Above its low base, a pallet truck needs a wall round the swinging drive unit. The wall also ties the front of the frame together. Datum: steering axis at floor level, y to the rear.

- Stands on the base, 168 mm up; the base's front face is at y = -200 and its sides at x = ±357.
- Clears a 180 mm radius about the axis.
- The hood's lower edge is at 283 mm. Two M6 screws hold it at x = ±326, height 297, against a face at y = 62.
- Two upright stays, 12 mm thick, at x = ±104 are welded to its inside at y = -192, between heights 190 and 273. Each pulls up with as much as 3.5 kN.
- Two ties, from x = ±195 to ±255, are welded flat to its rear face at y = 70.
- A 22 mm sensor sits at x = 0, height 188. A 22.5 mm service opening is needed at x = -275, height 230.

One strip of 8 mm S235 does the whole job: a nose round the drive unit and a wing out to each side. It is laser-cut flat with its holes, rolled at the two front corners and bent at the wing roots, so no joint falls where the stays pull.

The front corners have a 72 mm radius. That leaves the front flat out to x = ±110, exactly as far as the stays' outer faces reach. The sides splay from 172 to 212 mm and stay about 192 mm from the axis on the inside, which clears the drive unit.

The wall ends at 281 mm, just under the hood's edge. Only where the hood is screwed on does it rise, in two tabs up to 315 mm with M6 threads. Each stay has an 83 mm high weld for its 3.5 kN. Eight millimetres matches the gap between the hood's face at y = 62 and the ties at y = 70.

The model, in build123d:

```python
"""Skirt."""

import math
from build123d import *

SIDES = (-1, 1)
BASE_X = 357
BASE_FRONT = -200
DECK_Z = 168
WING_Y, SKIRT_T, SKIRT_TOP = 62, 8, 281
NOSE_ROOT_X, NOSE_X = 212, 172
EYE_SENSOR_Z, VALVE_PORT = 188, (-275, 230)
HOOD_SCREW = (326, 297)


def inset(corners, d, closed=True):
    """Corners (x, y, radius) moved by d to the left of their line."""
    moved = []
    for k, b in enumerate(corners):
        a, c = corners[k - 1], corners[(k + 1) % len(corners)]
        u, v = (Vector(*b[:2]) - Vector(*a[:2])).normalized(), (Vector(*c[:2]) - Vector(*b[:2])).normalized()
        if not closed:
            u, v = (v if k == 0 else u), (u if k == len(corners) - 1 else v)
        shift = Vector(-u.Y - v.Y, u.X + v.X) * (d / (1 + u.dot(v)))
        radius = b[2] - math.copysign(1, u.cross(v).Z) * d if len(b) > 2 and b[2] else 0
        moved.append((b[0] + shift.X, b[1] + shift.Y, radius))
    return moved


def outline(corners):
    """A face from corners (x, y) or (x, y, radius)."""
    area = sum(a[0] * b[1] - a[1] * b[0] for a, b in zip(corners, corners[1:] + corners[:1]))
    with BuildSketch() as sketch:
        Polygon(*[p[:2] for p in corners[:: 1 if area > 0 else -1]], align=None)
        for p in corners:
            if len(p) > 2 and p[2]:
                fillet(sketch.vertices().sort_by_distance((p[0], p[1], 0))[0], p[2])
    return sketch.sketch.face()


def band(corners, thickness):
    """The section of a bent sheet that lies to the left of a line of corners."""
    return outline(corners + inset(corners, thickness, closed=False)[::-1])


def pad(face, z0, z1, plane=Plane.XY, taper=0):
    """Adds a face, extruded from z0 to z1 along the plane's normal."""
    return extrude(plane.offset(z0) * face, abs(z1 - z0), dir=plane.z_dir * (z1 - z0), taper=taper)


def holes(d, centres, z0=-2000, z1=2000, plane=Plane.XY):
    with Locations(*[plane.location * Pos(*c, (z0 + z1) / 2) for c in centres]):
        Cylinder(d / 2, abs(z1 - z0), mode=Mode.SUBTRACT)


half = [(NOSE_X, BASE_FRONT, 72), (NOSE_ROOT_X, WING_Y, 10), (BASE_X, WING_Y)]
with BuildPart() as skirt:
    pad(band([(-p[0], *p[1:]) for p in half[::-1]] + half, SKIRT_T), DECK_Z, SKIRT_TOP)
    for s in SIDES:  # tabs for the hood
        pad(outline([(s * 270, SKIRT_TOP), (s * 345, SKIRT_TOP), (s * 345, 315, 6), (s * 270, 315, 6)]), -WING_Y - SKIRT_T, -WING_Y, Plane.XZ)
    holes(6, [(s * HOOD_SCREW[0], HOOD_SCREW[1]) for s in SIDES], plane=Plane.XZ)
    holes(22.5, [(0, EYE_SENSOR_Z), VALVE_PORT], plane=Plane.XZ)  # the sensor; a service hole before the lowering valve

result = skirt.part
```
